A small underwater thruster needs a ring round its propeller that guards it and raises its thrust at low speed. The datum is a shoulder on the thruster's nose; positive is toward the propeller's free end.

- Before the shoulder the nose is 40 mm in diameter, with 20 mm of length free for fastening. After it, the nose is 38 mm for 20 mm.
- The propeller is 142 mm in diameter. Its hub runs from 22 to 52 mm, and its blade tips from about 33 to 41 mm.
- It runs both ways, mostly pushing the vehicle toward the negative side.
- Allow 167 N along the axis on this part.
- Sea water to 457 m; any hollow must flood and drain.
- It must come off with hand tools to free the seal.
- 100 a year, with no money for a mould.

A nozzle with thin hollow walls, struts and a clamp in one piece would need a costly mould. Sintering it from PA12 powder needs none.

The throat is 144 mm, which leaves 1 mm round the blade tips, and runs from 26 to 45 mm so that it covers them. Ahead of it is a rounded mouth; behind it the bore opens to 151 mm, and the tail is rounded for reverse. The walls are 1.5 to 2 mm round a cavity. Eight 4 mm holes let the sea in and out and the loose powder escape.

Three elliptical struts, 18 × 6 mm, stand edge-on to the flow. With a third of 167 N each at a 49 mm lever, they see about 14 MPa.

The hub's step rests on the nose's shoulder, which takes the main thrust. A 14 mm long split clamp with an M4 screw holds it there in reverse.

The part in build123d (millimetres):

```python
"""Shroud."""

import math
from dataclasses import dataclass
from build123d import *

PORT = (1, 0, 0)
UP = (0, 0, 1)
ABOVE, BELOW = (Align.CENTER, Align.CENTER, Align.MIN), (Align.CENTER, Align.CENTER, Align.MAX)


def sin(degrees):
    return math.sin(math.radians(degrees))


def cos(degrees):
    return math.cos(math.radians(degrees))


def facing(at, z, x=None):
    """A place whose z axis points along z."""
    return Location(Plane(at, x_dir=x, z_dir=z))


def around(d, z, angles):
    """Places on a cylinder about Z, facing outward."""
    return [facing((d / 2 * cos(a), d / 2 * sin(a), z), (cos(a), sin(a), 0), UP) for a in angles]


@dataclass
class Holes:
    """Like holes. Each place lies at a mouth and faces out of it; with a pitch they are tapped to depth; sink is a countersink's diameter."""
    places: list
    d: float
    depth: float
    pitch: float = 0
    blind: bool = False
    sink: float = 0

    @property
    def drill(self):
        return round(self.d - self.pitch + 0.01, 1)

    @property
    def drilled(self):
        return self.depth + 3 * self.pitch * self.blind


LEAD_IN = 0.6
NOSE_NECK = 40
NOSE_TIP = 38
NOSE_SHOULDER = 87
NOSE_L = 107
SHROUD_D, SHROUD_BORE, SHROUD_L, SHROUD_HUB, STRUT_T, STRUT_ANGLES = 164, 144, 72, 48, 6, (30, 150, 270)
SHROUD_LIP, THROAT, SHROUD_EXIT, SHROUD_TAIL = 2, (26, 45), 151, 3.4  # a Kort nozzle: bell mouth, throat with 1 mm of tip gap, 7 degree diffuser, and a round tail for going astern
SHROUD_WALL = 2
SHROUD_VENTS = Holes([place for z in (24, 56) for place in around(SHROUD_D, z, range(0, 360, 90))], 4, SHROUD_WALL + 0.5)  # the nozzle is hollow, and floods and drains by these
STRUT_CHORD, SLIT_W = 18, 3
EAR_Y = 29
EAR_W = 10.5
CLAMP_L = 14


def half_section(*rows):
    """Half the section of a turned piece. Rows are (diameter, z); a third number chamfers that corner or, if negative, rounds it."""
    with BuildSketch(Plane.XZ) as section:
        Polygon(*[(row[0] / 2, row[1]) for row in rows], align=None)
        for d, z, size in (row for row in rows if len(row) == 3):
            corner = section.vertices().sort_by_distance((d / 2, z, 0))[0]
            if size > 0:
                chamfer(corner, size)
            else:
                fillet(corner, -size)
    return section.sketch


def drill(*sets):
    """Cuts sets of Holes into the part being built."""
    for holes in sets:
        with Locations(*holes.places):
            Cylinder(holes.d / 2, holes.depth, align=BELOW, mode=Mode.SUBTRACT)
            if holes.sink:
                Cone(1, holes.sink - 1, holes.sink - 2, rotation=(0, 0, 45), mode=Mode.SUBTRACT)
            if holes.blind:
                Cylinder(holes.drill / 2, holes.drilled, align=BELOW, mode=Mode.SUBTRACT)
                with Locations((0, 0, -holes.drilled)):
                    Cone(0, holes.drill / 2, 0.3 * holes.drill, align=BELOW, mode=Mode.SUBTRACT)


def bore(d, start, end, place=Location()):
    """Cuts a plain bore along the z axis of place."""
    with Locations(place * Pos(0, 0, start)):
        Cylinder(d / 2, end - start, align=ABOVE, mode=Mode.SUBTRACT)


def cut_box(x, y, z):
    """Cuts away what lies between the pairs of limits."""
    with Locations(tuple(sum(limits) / 2 for limits in (x, y, z))):
        Box(*(abs(b - a) for a, b in (x, y, z)), mode=Mode.SUBTRACT)


def rounded_outline(*corners):
    """A polygon through corners (x, y, radius), counter-clockwise."""
    with BuildSketch() as outline:
        Polygon(*[corner[:2] for corner in corners], align=None)
        for x, y, radius in corners:
            if radius:
                fillet(outline.vertices().sort_by_distance((x, y, 0))[0], radius)
    return outline.sketch


SHROUD_HUB_L, SHROUD_CLAMP = NOSE_L - NOSE_SHOULDER, facing((0, EAR_Y, -CLAMP_L / 2), PORT)


def nozzle_section():
    outside, throat = SHROUD_D / 2, SHROUD_BORE / 2
    with BuildSketch(Plane.XZ) as section:
        with Locations((outside - SHROUD_LIP, THROAT[0])):
            Ellipse(outside - SHROUD_LIP - throat, THROAT[0])
            Rectangle(outside, THROAT[0], align=Align.MAX, mode=Mode.INTERSECT)
        add(rounded_outline((outside - SHROUD_LIP, 0, 0), (outside, 0, SHROUD_LIP - 0.2), (outside, SHROUD_L, SHROUD_TAIL), (SHROUD_EXIT / 2, SHROUD_L, SHROUD_TAIL),
                            (throat, THROAT[1], 40), (throat, THROAT[0], 0), (outside - SHROUD_LIP, THROAT[0], 0)))
        skin, lining = outside - SHROUD_WALL, throat + SHROUD_WALL
        add(rounded_outline((skin, 3, 1), (skin, SHROUD_L - SHROUD_WALL, 1.3), (SHROUD_EXIT / 2 + SHROUD_WALL - 0.3, SHROUD_L - SHROUD_WALL, 1.3),
                            (lining, THROAT[1], 38), (lining, 15, 32), (skin - 2.2, 3, 1)), mode=Mode.SUBTRACT)
    return section.sketch


clamp, tip = NOSE_NECK + 0.1, NOSE_TIP + 0.4
with BuildPart() as shroud:
    revolve(nozzle_section(), Axis.Z)
    drill(SHROUD_VENTS)
    revolve(half_section((0, -CLAMP_L), (SHROUD_HUB, -CLAMP_L), (SHROUD_HUB, SHROUD_HUB_L), (0, SHROUD_HUB_L)), Axis.Z)
    for place in around(NOSE_TIP, SHROUD_HUB_L / 2, STRUT_ANGLES):
        with BuildSketch(Plane(place)):
            Ellipse(STRUT_CHORD / 2, STRUT_T / 2)
        extrude(amount=(SHROUD_D - NOSE_TIP) / 2 - 1)
    with BuildSketch(Plane((0, EAR_Y - 2, -CLAMP_L))):
        RectangleRounded(EAR_W, 16, 1)
    extrude(amount=CLAMP_L + SHROUD_HUB_L)
    revolve(half_section((0, -CLAMP_L), (clamp + 2 * LEAD_IN, -CLAMP_L), (clamp, LEAD_IN - CLAMP_L), (clamp, 0), (tip, 0), (tip, SHROUD_HUB_L), (0, SHROUD_HUB_L)), Axis.Z, mode=Mode.SUBTRACT)
    cut_box((-SLIT_W / 2, SLIT_W / 2), (0, EAR_Y + 7), (-CLAMP_L, SHROUD_HUB_L))
    bore(4.5, -EAR_W / 2, EAR_W / 2, SHROUD_CLAMP)

result = shroud.part
```
